At the front end of a robot's forearm, a hollow shaft hands its turning to a parallel shaft 63 mm away. We want the gear on the hollow shaft.

The zero face is the rear of a ball bearing's inner ring on the same shaft, 35 mm over its shoulder; go rearward from there. The shaft is 30 mm, with a 32 mm shoulder at 20, and has a 6 x 4 x 18 key midway, which stands 2 mm out of it. The mating gear has 25 teeth of module 2 and lies from 8 to 20. The casting's face is level with zero, and screw heads stand 4 mm out of it, from 38 mm off the axis outward. The gear turns in a round space of 85 mm.

Peak torque is 25 Nm either way at about 330 rpm, in grease. Quantity: 150 a year.

63 mm between centres and a mate of 25 teeth call for 38 teeth of module 2: 80 mm over the tips, 2.5 mm clear of the space all round.

Load is modest. The tooth force is 25 / 0.038 = 660 N, about 70 MPa at the root over 12 mm of width. Case hardening is there for wear, since the pair reverses all day and sets the wrist's backlash. 16MnCr5 hobs well while soft, and the bore is ground after hardening.

The gear also acts as the spacer between shoulder and bearing, so it is 20 mm long in all. Its teeth stop 8 mm short of the casting, which clears the screw heads by 4 mm. A 44 mm hub gives the key its length. The last 2 mm narrow to 34 mm, so that only the bearing's inner ring is touched. The keyway cuts through that thin lip, which carries no torque.

The model, in CadQuery:

```python
"""Shaft gear 6. The brief's zero face is at z = -90.5, and rearward is toward -z."""

import math
import cadquery as cq


def polar(radius, angle):
    return radius * math.cos(math.radians(angle)), radius * math.sin(math.radians(angle))


LEAD_IN = 0.5
SLIP = 0.03
CHAMBER_Z = -90.5

# Gear
module, teeth = 2, 38
z0, z1 = CHAMBER_Z - 20, CHAMBER_Z - 8
backlash = 0.05  # off each tooth
radius = module * teeth / 2
tip_d = module * (teeth + 2)

# A parallel key, DIN 6885, in a shaft of that diameter.
shaft, key_w, key_h, sunk = 30, 6, 4, 2
floor = shaft / 2 - sunk
way = floor + key_h + 0.2

journal = 30 + 0.01  # k5
INNER_HUB = journal + SLIP


def half_tooth(module, teeth, radius, backlash):
    """Half the angle of an involute tooth at that radius."""
    pitch, lean = module * teeth / 2, math.radians(20)
    roll = math.acos(min(pitch * math.cos(lean) / radius, 1))
    return math.degrees((math.pi * module / 2 - backlash) / (2 * pitch) + math.tan(lean) - lean - math.tan(roll) + roll)


def tooth_outline(sketch, tip=1.0, root=1.25):
    """A spur gear with a tooth on +x."""
    low, high = radius - root * module, radius + tip * module
    start = max(low, radius * math.cos(math.radians(20)))
    middle = (start + high) / 2
    foot, waist, crest = (half_tooth(module, teeth, r, backlash) for r in (start, middle, high))
    pitch = 360 / teeth
    sketch = sketch.moveTo(*polar(low, -foot))
    for at in (k * pitch for k in range(teeth)):
        sketch = (
            sketch.lineTo(*polar(start, at - foot))
            .threePointArc(polar(middle, at - waist), polar(high, at - crest))
            .threePointArc(polar(high, at), polar(high, at + crest))
            .threePointArc(polar(middle, at + waist), polar(start, at + foot))
            .lineTo(*polar(low, at + foot))
            .lineTo(*polar(low, at + pitch - foot))
        )
    return sketch.close()


# The section of the turned blank, (radius, z), with the square outer edges chamfered
tip_r, hub_r, neck_r, bore_r = tip_d / 2, 44 / 2, 34 / 2, INNER_HUB / 2
blank = (
    cq.Workplane("XZ")
    .polyline([
        (bore_r + LEAD_IN, z0),
        (tip_r - LEAD_IN, z0),
        (tip_r, z0 + LEAD_IN),
        (tip_r, z1 - LEAD_IN),
        (tip_r - LEAD_IN, z1),
        (hub_r, z1),
        (hub_r, CHAMBER_Z - 2 - LEAD_IN),
        (hub_r - LEAD_IN, CHAMBER_Z - 2),
        (neck_r, CHAMBER_Z - 2),
        (neck_r, CHAMBER_Z - LEAD_IN),
        (neck_r - LEAD_IN, CHAMBER_Z),
        (bore_r + LEAD_IN, CHAMBER_Z),
        (bore_r, CHAMBER_Z - LEAD_IN),
        (bore_r, z0 + LEAD_IN),
    ])
    .close()
    .revolve(360, (0, 0), (0, 1))
)

gaps = tooth_outline(cq.Workplane("XY", origin=(0, 0, z0)).circle(tip_d / 2 + 1), tip=1.1).extrude(z1 - z0)

keyway = cq.Workplane("XY", origin=(0, 0, z0)).box(way, key_w, CHAMBER_Z - z0, centered=(False, True, False))

result = blank.cut(gaps).cut(keyway)
```
